- Keeps slurry off the lift screw, motors and cables on a saw's vertical ram. It rides up and down with the ram.
- Datum: the swivel's axis and the ram's underside, y rearward.
- The ram's two side plates have outer faces 336 apart, and their front edges are at y -118.
- Each side plate has M6 threads at y 85, heights 87, 417 and 747.
- The ram's back face is at y 157. The saddle behind it is at y 198 and does not rise with it.
- Cables inside reach a height of 1,095. A flat lid will be welded on top.
- One person must be able to take it off to the front for greasing, without touching the cables at the back.
- Load: splashes and knocks only.
- 120 a year.

Taking it off to the front settles the shape: a U, open at the back, so it slides past everything fixed to the ram's rear.

I bend it from 2 mm DC01 with two bends of 4 mm inside radius. It is 340 wide outside, so its walls lie flat on the side plates 336 apart. The sides run back to y 165. That laps the ram's back face by 8, so splashes don't find the joint, and it still leaves 33 to the saddle.

The height of 1,105 clears the cables by 10. At about 910 mm of unfolded width it weighs some 16 kg. The lid adds 1.5, which makes some 17 kg in all, and one person can lift that away.

Six 6.6 mm holes, three on each side, match the threads in the side plates. All the screws are reached from the sides. The top 358 mm stands free above the last screws and relies on the two bends and the lid for stiffness.

The part in FreeCAD (millimetres):

```python
"""Column cover."""

import FreeCAD as App
import Part
from FreeCAD import Vector

RIGHT = Vector(1, 0, 0)
CLEAR = {4: 4.5, 5: 5.5, 6: 6.6, 8: 9, 10: 11, 12: 13.5, 16: 17.5}  # ISO 273, medium
SHEET, BEND_R = 2, 4  # covers, and their inside radius
HEAD_Y = 575
RAM_Z = 1333
COLUMN_W, COLUMN_Y, COLUMN_TOP, COLUMN_SCREWS = 340, (450, 740), 2440, [(660, 1420), (660, 1750), (660, 2080)]


def drilled(body, d, spots, depth, way):
    return body.cut([Part.makeCylinder(d / 2, depth, Vector(*spot), way) for spot in spots])


def rounded_block(width, depth, height, y, r):
    """A block centred on x, with radius r on its two upright edges at y."""
    block = Part.makeBox(width, depth, height, Vector(-width / 2, y, 0))
    edges = [
        e for e in block.Edges
        if e.BoundBox.ZLength > height / 2 and abs(e.CenterOfMass.y - y) < 0.01
    ]
    return block.makeFillet(r, edges)


height = COLUMN_TOP - SHEET - RAM_Z
depth = COLUMN_Y[1] - COLUMN_Y[0]
front = COLUMN_Y[0] - HEAD_Y

outside = rounded_block(COLUMN_W, depth, height, front, BEND_R + SHEET)
inside = rounded_block(COLUMN_W - 2 * SHEET, depth, height, front + SHEET, BEND_R)
part = outside.cut(inside)
part = drilled(part, CLEAR[6], [(-COLUMN_W / 2, y - HEAD_Y, z - RAM_Z) for y, z in COLUMN_SCREWS], COLUMN_W, RIGHT)

result = part
Part.show(result)
```
